A mower's front wheel steers about this upright pin. Heights are in mm above the ground, on the pin's own axis.

- Turns ±90° in two bearings of 17 bore, at 188 to 198 and 207 to 217, with a spacer between. When the wheel leaves the ground, the pin must slide down 2.5 and so signal a lift.
- A lip seal runs on a 22 diameter from 183 to 188.
- Below, at 177, the wheel's knuckle is attached: four M4 screws and two 3 mm dowels on a 13.5 radius.
- Above the bearings it carries a steering gear, 8.5 high at its hub, which brings up to 8 N m and ends the 2.5 drop on the upper bearing.
- The wheel motor's 4 mm lead passes through, in a bought seal for a 9 bore.
- Worst load: 170 N horizontally at ground level.
- Two per mower, 60,000 a year.

Bending is greatest at the lower bearing's middle: 170 N × 193 mm = 32.8 N m. A 16.95 mm shank with a 9 mm bore has 440 mm³, so the stress is 75 MPa, easy for C45. The bore fits the lead's seal, and the shank's 0.05 mm of play lets the pin slide in its bearings.

Every main surface is round and must run true, so the pin is turned from bar in two set-ups. Flats and flange holes follow, and zinc plating comes last, so that it covers them too.

A 36 x 4 mm flange takes the knuckle's screws and dowels. Above it comes the 22 mm seal surface, whose shoulder at 188 carries the wheel's load to the lower bearing.

Flats 14.2 mm apart begin at 219.5. The gear is clamped on their ends by a nut on an M14 x 1 thread, 2.5 mm above the upper bearing: that gap is the drop. About 5 mm of flat drives; at 8 N m its edge sees 6 × 8,000 / (5 × 9.3²) = 111 MPa.

The part in FreeCAD (millimetres):

```python
"""Kingpin."""

import math
import FreeCAD as App
import Part
from FreeCAD import Vector

SIDES = (-1, 1)  # the flats face -x and +x


def polar(radius, count, start=0):
    return [(radius * math.cos(a), radius * math.sin(a)) for a in (math.radians(start + 360 * k / count) for k in range(count))]


PIN_FOOT, PIN_FLANGE, PIN_SEAL, PIN_D, PIN_BORE, PIN_FLATS, PIN_TOP = 177, 36, 22, 16.95, 9, 14.2, 236  # the shank slides in its bearings
PIN_FLANGE_HEIGHT, PIN_FLATS_END, PIN_THREAD, PIN_RELIEF, PIN_RELIEF_D = 4, 219.5, 14, (225, 227), 12.5  # M14 x 1
PIN_BEARINGS = (188, 207)
PIN_SCREWS = polar(13.5, 4, 45)
PIN_DOWELS = polar(13.5, 2)
DOWEL = (3, 8)


def block(x0, x1, y0, y1, z0, z1):
    return Part.makeBox(abs(x1 - x0), abs(y1 - y0), abs(z1 - z0), Vector(min(x0, x1), min(y0, y1), min(z0, z1)))


def kingpin_profile():
    """The outside, from the threaded end to the flange."""
    lower, flange, neck = PIN_BEARINGS[0], PIN_FOOT + PIN_FLANGE_HEIGHT, PIN_RELIEF[0]
    return [(PIN_THREAD / 2 - 0.8, PIN_TOP), (PIN_THREAD / 2, PIN_TOP - 0.8),
            (PIN_THREAD / 2, PIN_RELIEF[1]), (PIN_RELIEF_D / 2, PIN_RELIEF[1]), (PIN_RELIEF_D / 2, neck),
            (PIN_D / 2 - 0.5, neck), (PIN_D / 2, neck - 0.5), (PIN_D / 2, lower),
            (PIN_SEAL / 2 - 0.5, lower), (PIN_SEAL / 2, lower - 0.5), (PIN_SEAL / 2, flange), (PIN_FLANGE / 2, flange), (PIN_FLANGE / 2, PIN_FOOT)]


profile = kingpin_profile() + [(PIN_BORE / 2 + 1, PIN_FOOT), (PIN_BORE / 2, PIN_FOOT + 1), (PIN_BORE / 2, PIN_TOP - 0.5), (PIN_BORE / 2 + 0.5, PIN_TOP)]
points = [Vector(x, 0, z) for x, z in profile]
pin = Part.Face(Part.makePolygon(points + points[:1])).revolve(Vector(0, 0, 0), Vector(0, 0, 1), 360)
flats = [block(s * PIN_FLATS / 2, s * PIN_D, -PIN_D, PIN_D, PIN_FLATS_END, PIN_TOP) for s in SIDES]
holes = [Part.makeCylinder(d / 2, PIN_FLANGE_HEIGHT, Vector(x, y, PIN_FOOT)) for spots, d in ((PIN_SCREWS, 4), (PIN_DOWELS, DOWEL[0])) for x, y in spots]

result = pin.cut(flats + holes)
Part.show(result)
```
